- Scrubbing element of a pool robot's brush; four sit end to end on each of four driven cores.
- Core: 37 mm outside, with four lengthwise grooves 4 mm wide and 1.8 mm deep, at 90°. It is 151.6 mm long, and the four sleeves fill it. A flange 44 mm across at each end keeps them on.
- Core axis: 40.6 mm above the pool floor. A housing arches over it at 46 mm radius.
- 99 rpm either way, while the robot moves at 0.17 m/s.
- Must sweep the floor on every turn, yet all sixteen together may press with no more than 5 N, or the tracks lose their grip on a wall.
- Tiles, liner and concrete; chlorine, salt, sun.
- 1,600,000 a year.

Contact without pressure asks for long, thin, soft fins. They reach 42.5 mm from the axis: 1.9 mm past the floor, and 3.5 mm short of the housing. From a body 45 mm across they stand 20 mm high, and thin from 2.2 mm at the root to 1.2 mm at the tip. In TPE of about 70 Shore A I expect some 4 N for all sixteen, to be tested.

Each row is slit at mid-length and its halves are set 9° apart, so each half bends on its own. The slit is also where the mould parts, and everything tapers away from it. Thirteen of fourteen pitches carry fins; one is bare, so the fins leave the floor briefly once a turn.

Four inner keys, 3.7 mm wide in the middle, sit in the 4 mm grooves with 0.15 mm of clearance a side and carry the torque. Toward the ends the keys narrow and the bore widens from 37.1 to 37.5 mm, so the sleeve slides on without glue. Four lengths of 37.9 mm fill the core.

CAD program (CadQuery, mm):

```python
"""Brush sleeve. Each row of fins is slit in the middle, and its two halves are staggered; one row is bare, with a seam and two tab slots.
The fins are thin, so that all four brushes press with about 4 N and leave the tracks their grip."""

import math
import cadquery as cq

SIDES = (1, -1)  # the sleeve's two halves, toward +z and -z from the slit; z is the core's axis
DRAFT = math.tan(math.radians(0.7))
BRUSH_R = 42.5
SLEEVE_D = 45
SLEEVE_LENGTH = 37.9
FIN_ROWS = 14
CORE_D = 37


def rectangle(x0, x1, y0, y1, z):
    return cq.Wire.makePolygon([cq.Vector(x, y, z) for x, y in [(x0, y0), (x1, y0), (x1, y1), (x0, y1)]], close=True)


def stepped(x0, x1, y0, y1, levels):
    """A ruled loft of one rectangle through levels of (height, inset)."""
    return cq.Solid.makeLoft([rectangle(x0 + by, x1 - by, y0 + by, y1 - by, z) for z, by in levels], True)


def turn(angle):
    return cq.Location(cq.Vector(0, 0, 0), cq.Vector(0, 0, 1), angle)


half, root = SLEEVE_LENGTH / 2, SLEEVE_D / 2 - 0.6


def fin(way):
    levels = [(root, 1.1, half - 0.2), (BRUSH_R, 0.6, half - 2.6)]  # radius, half thickness, length
    wires = [
        cq.Wire.makePolygon(
            [
                cq.Vector(r, -t, 0),
                cq.Vector(r, t, 0),
                cq.Vector(r - 0.3, t - 0.18, way * b),
                cq.Vector(r - 0.3, 0.18 - t, way * b),
            ],
            close=True,
        )
        for r, t, b in levels
    ]
    return cq.Solid.makeLoft(wires, True)


bore = CORE_D / 2 + 0.05
sleeve = (
    cq.Workplane("XZ")
    .polyline([
        (bore + 0.2, -half),
        (SLEEVE_D / 2 - 0.2, -half),
        (SLEEVE_D / 2, 0),
        (SLEEVE_D / 2 - 0.2, half),
        (bore + 0.2, half),
        (bore, 0),
    ])
    .close()
    .revolve(360, (0, 0, 0), (0, 1, 0))
)

fins = [fin(way).moved(turn(360 * k / FIN_ROWS + 4.5 * way)) for k in range(1, FIN_ROWS) for way in SIDES]
key = stepped(CORE_D / 2 - 1.6, CORE_D / 2 + 1, -1.85, 1.85, [(-half, 0.2), (0, 0), (half, 0.2)])
keys = [key.moved(turn(a)) for a in range(0, 360, 90)]
sleeve = sleeve.union(cq.Compound.makeCompound(fins)).union(cq.Compound.makeCompound(keys))

sleeve = sleeve.cut(stepped(SLEEVE_D / 2 - 0.8, 24, -3.2, -1.8, [(-half, 0), (0, 0.2), (half, 0)]))
for way in SIDES:
    sleeve = sleeve.cut(stepped(SLEEVE_D / 2 - 1.2, 24, 1, 3, [(way * half, 0), (way * (half - 9), 9 * DRAFT)]))

result = sleeve
```
